Loose servo leads and solder tails lie above a soft pouch cell, 30 mm wide and 42 mm long, in a toy robot, and a cover must keep them off it, removable only with a tool. With the datum in the middle of the body's underside and the face toward -y, the cell's cradle has its top at z 13.6 and inner end faces at y -22.6 and 20.6. A post at (0, -25.6) takes a 2 mm screw; at the rear, two lugs 1.2 thick at x ±8.5 have openings 4.4 wide and 2.0 high at the sides, under a 45 degree roof, and the cell's lead leaves between them. Leads start at z 17.5, servos stand at x ±17.4, and 300 covers a year are needed for indoor use.

One screw is enough if the other end hooks in. Two tenons, 4 mm wide, slide into the rear lugs and end flush with their far faces. The single screw in front then holds the cover down and stops it sliding out.

The plate is 1.8 mm thick, which passes the 2.0 mm openings with 0.2 mm to spare and leaves room for the screw's head under the leads. It is 31.6 mm wide, so it covers the cell and stays 1.6 mm from each servo. It rests on the cradle's front wall and, by its tenons, on the rear one, and a rounded tongue with a 2.3 mm hole reaches out to the post.

It prints flat and solid in PLA. The face from the bed is smooth and goes toward the cell, where a rough layer could rub the pouch.

The part in CadQuery (millimetres):

```python
"""Cell cover. Shuts the cell in, away from leads and solder tails: two tenons behind, a screw in front.
z = 0 is the cradle's top, 13.6 above the datum; x and y are the datum's."""

import cadquery as cq

WALL = 1.8                      # the plate's thickness
THIN = 1.2                      # of the cradle's walls and lugs; also the plate's corner radius
PLAY = 0.2                      # a side, round what is pushed in
CLEAR = 2.3
CORNER = 0.5                    # radius of the tenons' corners
POST_D = 5.0
CELL_L = 42.0
CELL_Y = -1.0
CELL_ROOM = 0.6
CRADLE_FRONT, CRADLE_REAR = CELL_Y - CELL_L / 2 - CELL_ROOM, CELL_Y + CELL_L / 2 + CELL_ROOM        # inner faces
LEAD_GAP = 9.0
COVER_W = 31.6
COVER_SCREW = (0, -25.6)
LUG_W = 8.0
TENON_W = 4.0
LUG_PITCH = LEAD_GAP + LUG_W

front, rear = CRADLE_FRONT - THIN, CRADLE_REAR - PLAY

plate = (
    cq.Workplane("XY")
    .center(0, (front + rear) / 2)
    .rect(COVER_W, rear - front)
    .extrude(WALL)
    .edges("|Z")
    .fillet(THIN)
)
tenons = (
    cq.Workplane("XY")
    .pushPoints([(-LUG_PITCH / 2, rear), (LUG_PITCH / 2, rear)])
    .rect(TENON_W, 2 * (PLAY + THIN))
    .extrude(WALL)
    .edges("|Z")
    .fillet(CORNER)
)
screw_tab = (
    cq.Workplane("XY")
    .center(*COVER_SCREW)
    .moveTo(-POST_D / 2, 0)
    .threePointArc((0, -POST_D / 2), (POST_D / 2, 0))
    .lineTo(POST_D / 2, POST_D / 2)
    .lineTo(-POST_D / 2, POST_D / 2)
    .close()
    .extrude(WALL)
)

result = (
    plate.union(tenons)
    .union(screw_tab)
    .faces(">Z")
    .workplane(origin=(0, 0, 0))
    .pushPoints([COVER_SCREW])
    .hole(CLEAR)
)
```
